- Bearing for a guide roller that presses on a toothed belt's back in a pool robot. It must also let an assembler set the belt's tension by hand, in steps, without measuring anything but the pull.
- Datum: distance outward from the robot's middle.
- It sits on a fixed plastic post. This rises from a shoulder 24 mm across at 172.9, is 11 mm across there and narrows by 0.6 degrees a side to 10.5 mm at 197.8, then is 7 mm square up to 201.
- The acetal roller lies at 173.2 to 197.8, with an 18.3 mm bore at its outer end. Its centre should be movable by 2.4 mm in all.
- A cover, fitted last, closes the space at 201.
- The belt turns through 66 degrees at the roller. With 139 N in it, the roller presses with about 150 N, at 42 rpm.
- Under water, no grease.
- Needed: 80,000 a year.

An eccentric gives the travel with a single piece: the outside stands 1.2 mm off the bore, so half a turn moves the roller by 2.4 mm.

For the steps I use the post's square end. Two squares, turned 45 degrees to each other, are formed in the bush's head and make eight seats. The assembler draws the bush out about 3 mm, turns it by its hexagon of 21 mm across flats, and pushes it home. It ends 0.2 mm short of the cover, which then keeps it there. The bush needs no screw of its own, but it relies on those that hold the cover.

The running surface is 18 mm across at the head and tapers slightly for the mould. The hexagon also stops the roller from sliding off. The thinnest wall is about 2 mm.

Load is mild: 150 N on 18 × 24 mm is 0.35 MPa at 0.04 m/s. Moulded ABS will do against a wet acetal roller, and one pin of the mould forms bore and seats together.

The model, in build123d:

```python
"""Tension bush. An eccentric with eight seats on its post's square end. It is drawn out, turned by its hexagon until the track pulls 60 N, and pushed home;
the side cover keeps it there."""

import math
from build123d import *

DRAFT = 1.0
LOW_DRAFT = 0.6  # cores, ribs and posts
WHEEL_TO = 201
POST_D = 11
POST_SQUARE = 7
GUIDE_FROM = 173.2
GUIDE_TO = 197.8
BUSH_D = 18
BUSH_FLATS = 21
THROW = 1.2
X = Vector(1, 0, 0)
Z = Vector(0, 0, 1)


def slope(length, draft=LOW_DRAFT):
    return length * math.tan(math.radians(draft))


def peg(at, way, d, length, draft=LOW_DRAFT):
    """A boss or hole that starts at d across and narrows along way."""
    plane = Plane(origin=at, z_dir=way)
    return Solid.make_cone(d / 2, d / 2 - slope(length, draft), length, plane) if draft else Solid.make_cylinder(d / 2, length, plane)


def pad(at, way, along, length, width, height, radius=0.0, draft=LOW_DRAFT):
    """A rib, pad or pocket of length x width that narrows along way."""
    plane, wires = Plane(origin=at, x_dir=along, z_dir=way), []
    for rise in (0, height):
        less = slope(rise, draft)
        wire = Wire.make_rect(length - 2 * less, width - 2 * less)
        wires.append((plane.offset(rise)).location * (wire.fillet_2d(radius - less, wire.vertices()) if radius else wire))
    return Solid.make_loft(wires, ruled=True)


def turned(*outline):
    with BuildPart() as part:
        with BuildSketch(Plane.XZ):
            Polygon(*outline, align=None)
        revolve(axis=Axis.Z)
    return part.part


def between(*polygons):
    return Solid.make_loft([Wire.make_polygon(points) for points in polygons], ruled=True)


def polar(radius, angle, z=0.0):
    return Vector(radius * math.cos(math.radians(angle)), radius * math.sin(math.radians(angle)), z)


def around(solid, count, first=0.0):
    return [Rot(0, 0, first + k * 360 / count) * solid for k in range(count)]


def hexagon(flats, start, end, draft=0.0):
    """A six-sided boss or pocket along z that narrows toward its end."""
    return between(*([polar(across / math.sqrt(3), a, z) for a in range(0, 360, 60)]
                     for across, z in ((flats, start), (flats - 2 * slope(abs(end - start), draft), end))))


start, head, end = GUIDE_FROM - 0.2, GUIDE_TO + 0.3, WHEEL_TO - 0.2
with BuildPart() as bush:
    with Locations((THROW, 0, 0)):
        add([turned((0, start), (BUSH_D / 2 - 0.8, start), (BUSH_D / 2 - slope(head - start), start + 0.8), (BUSH_D / 2, head), (0, head)),
             hexagon(BUSH_FLATS, head, end, DRAFT)])
    add([peg((0, 0, start), Z, POST_D + 0.15, head - start), peg((0, 0, start), Z, POST_D + 1.1, 0.6, 45),
         *around(pad((0, 0, head - 1), Z, X, POST_SQUARE + 0.15, POST_SQUARE + 0.15, end - head + 2), 8)[:2]], mode=Mode.SUBTRACT)

result = bush.part
```
